A spinner rinses and dries chip strips on a turntable inside a round bowl. Design the bowl's upright wall, which stops the water that the turntable throws off. Heights count from the upper face of the bowl's floor, radii from the turntable's axis.

- The floor is a stainless plate 296 mm square with corners of radius 40 mm. The wall stands on it, and the joint must be watertight.
- A flat stainless ring, 266 mm inside and 306 mm outside, lies on the wall with its underside at 119 mm. With its nozzles it weighs about 0.5 kg.
- Two M5 holes go right through that ring at a radius of 139.5 mm and must stay clear of the wall.
- The turntable is 258 mm in diameter. Its face is at 76 mm while it turns at 2,000 rpm.
- The wall is wetted by deionised water and traces of grinding slurry.
- Quantity: 30 a year.

The wall's diameter is held between the nozzle holes and the edge of the floor. The M5 holes reach out to 139.5 + 2.5 = 142 mm from the axis. A bore of 287 mm puts the inner face at 143.5 mm, 1.5 mm clear of them and 14.5 mm from the turntable's rim. The outside diameter of 290 mm leaves 3 mm of floor at the middle of each side, enough for a weld bead outside the wall.

The height is the full 119 mm between floor and ring, so both joints can be welded tight without a spacer.

The wall carries little more than spray and the 0.5 kg ring, so 1.5 mm sheet is enough, and it rolls easily. A strip about π × 288.5 = 906 mm long is laser-cut, rolled and closed with one seam weld. That needs no drawing tool for 30 a year.

304 stands up to the deionised water without a coating that slurry could wear away. It is passivated after welding.

The part in OpenSCAD (millimetres):

```openscad
// Bowl wall.

$fn = 360;

BOWL = [290, 287, 119];  // outer diameter, bore, length
eps = 0.01;

module bush(outer, bore, length) {
    difference() {
        cylinder(d = outer, h = length);
        translate([0, 0, -eps])
            cylinder(d = bore, h = length + 2 * eps);
    }
}

bush(BOWL[0], BOWL[1], BOWL[2]);
```
